Outer half of the right-hand aileron on a drone that cruises at 23 m/s. The inner half has the drive and turns this one through a plug, 12 mm long, that is bonded into its end.

In mm, out from the aircraft's centre plane, aft from the lift rotors' axes and up from a level 62 below the belly: the joint is 430 outboard and the wing's bay ends at 679. The hinge is a 2 mm carbon rod from (430 out, 43.9 aft, 100.2 up) to (679, 42.0, 105.8). It runs 3.3 below the top skin at the joint and 3.6 at the tip. One wing lug, 5 wide and 4.4 in diameter, holds the rod at about 535 out, and the rod runs on 8 past the bay's end into the wing. The bay's front wall stands 3.9 ahead of the hinge. The aileron must carry on the wing's section: 9.7 thick at the hinge with its trailing edge at 71.8 aft at the joint, and 5.9 thick with the edge at 59.3 at the tip. The edge is 1 thick.

It moves 20° each way. The air load is about 2 N. We need 40 a year.

With 2 N of air load, weight and a true shape matter more than strength. I print it in PA12 with the span upright, so the layers follow the section. The skin is 0.85 mm.

The inside is one cell, open at both ends. The inner half's plug enters at the joint, and powder leaves through both ends. The tip stops 0.8 mm short of the bay's end.

The nose reaches only 2.2 mm ahead of the hinge, and its lower face slopes back at about 28°. That clears the wing at 20° down. A pocket 5.6 mm wide lets the wing's lug reach the rod. A square upper rear corner would leave only 0.1 mm of the top skin, too thin to print, so that corner is rounded to a radius of 2.5 mm about the hinge. This leaves 0.7 mm and still clears the lug by 0.3 mm.

The rod's hole is 2.3 mm. Away from the lug and the tip it is open to the front, since powder would stay in a long closed hole this thin. Closed lengths beside the lug and at the tip carry the rod.

The part in CadQuery (millimetres):

```python
"""Starboard outer aileron."""

import math
import cadquery as cq

SIDE_X = 86
SKIN, EDGE = 0.85, 1  # skin, and trailing edge
LOWER = [  # x, z, lead, trail, thick, camber, rise
    (SIDE_X, 83, -77, 89, 28, 10.5, 5), (685, 105, -76, 59, 18, 5.5, 1)]
LOWER_JOINT = 430
START, END, GAP = (155, 46), (679, 42), 0.8
LUGS = (205, 380)
HINGE_HOLE = 2.3
HINGE_DEPTH = 3.6
NOSE_R = 2.2
LUG_W = 5
LUG_D = 4.4


def foil_height(f, s, side):
    """Height over the chord at the fraction s of it: side 1 on top, 0 on the camber line, -1 below."""
    thick, camber, rise = f[4:]
    naca = 5 * (0.2969 * math.sqrt(s) - 0.126 * s - 0.3516 * s ** 2 + 0.2843 * s ** 3 - 0.1036 * s ** 4)
    half = thick * naca + EDGE / 2 * s ** 2
    return rise * (0.5 - s) + camber * 3.94 * s * (1 - s) * (1.25 - s / 2) + side * half


def foil_section(f, hollow=False):
    """An aerofoil with a blunt tail, or the room inside its wall."""
    x, z, lead, trail = f[:4]
    reach = math.pi * 0.8

    def point(u):
        share = (1 - math.cos(u * reach)) / (1 - math.cos(reach))
        return cq.Vector(lead + share * (trail - lead), foil_height(f, share, math.copysign(1, u)))

    tail = 1
    while hollow and point(tail).y - point(-tail).y < 2 * SKIN + 1.6:
        tail -= 0.0005
    points = []
    for u in (tail * k / 14 for k in range(-14, 15)):
        p = point(u)
        if hollow:
            way = (point(u + 1e-4) - point(u - 1e-4)).normalized()
            p = p + cq.Vector(way.y, -way.x) * SKIN
        points.append((p.x, z + p.y))
    return cq.Workplane("YZ", origin=(x, 0, 0)).spline(points, parameters=list(range(29))).close().val()


def station(x):
    """The section of the wing's straight part at x."""
    inner, outer = LOWER
    t = (x - inner[0]) / (outer[0] - inner[0])
    return tuple(a + (b - a) * t for a, b in zip(inner, outer))


def panel(x0, x1, hollow=False):
    sections = [foil_section(station(x), hollow) for x in (x0, x1)]
    return cq.Workplane(obj=cq.Solid.makeLoft(sections, True))


def hinge_end(x, y):
    f = station(x)
    z, lead, trail = f[1:4]
    return cq.Vector(x, y, z + foil_height(f, (y - lead) / (trail - lead), 1) - HINGE_DEPTH)


# Sketch plane across the hinge at its inner end: x aft, y toward the smooth side
hinge_start = hinge_end(*START)
hinge = hinge_end(*END) - hinge_start
length = hinge.Length
HINGE = cq.Plane(origin=hinge_start, xDir=cq.Vector(0, 0, 1).cross(hinge), normal=hinge)


def across(x0, x1, *outline):
    """A prism along the hinge, from corners in the plane across it."""
    return cq.Workplane(HINGE).workplane(offset=x0).polyline(outline).close().extrude(x1 - x0)


def lug_pocket(x):
    """The room round a wing lug. Its upper rear corner is rounded about the hinge, to leave enough of the top skin."""
    half, r = LUG_W / 2 + 0.3, LUG_D / 2 + 0.3
    return (
        cq.Workplane(HINGE)
        .workplane(offset=x - half)
        .moveTo(0, r)
        .lineTo(-4, r)
        .lineTo(-4, -20)
        .lineTo(r, -20)
        .lineTo(r, 0)
        .threePointArc((r * math.sqrt(0.5), r * math.sqrt(0.5)), (0, r))
        .close()
        .extrude(2 * half)
    )


x1 = END[0] - GAP

# The room in the flap, behind its nose
cell = panel(LOWER_JOINT, x1 + 1, hollow=True).intersect(
    across(-60, 700, (3.8, 12), (3.8, -7), (9.5, -18), (90, -18), (90, 12))
)

# A hollow flap with a bevelled nose
aileron = (
    panel(LOWER_JOINT, x1)
    .intersect(across(-60, length + 60, (-NOSE_R, 12), (-NOSE_R, -1), (7, -18), (90, -18), (90, 12)))
    .cut(cell)
)

# The rod's hole is open between the knuckles, for the powder
aileron = aileron.cut(
    cq.Workplane(HINGE).workplane(offset=-20).circle(HINGE_HOLE / 2).extrude(length + 40)
)
aileron = aileron.cut(lug_pocket(LUGS[-1]))
knuckles = [*LUGS, length]
for a, b in zip(knuckles, knuckles[1:]):
    aileron = aileron.cut(across(a + 14, b - 14, (-4, -1), (0, -1), (0, 1), (-4, 1)))

result = aileron.mirror("YZ")
```
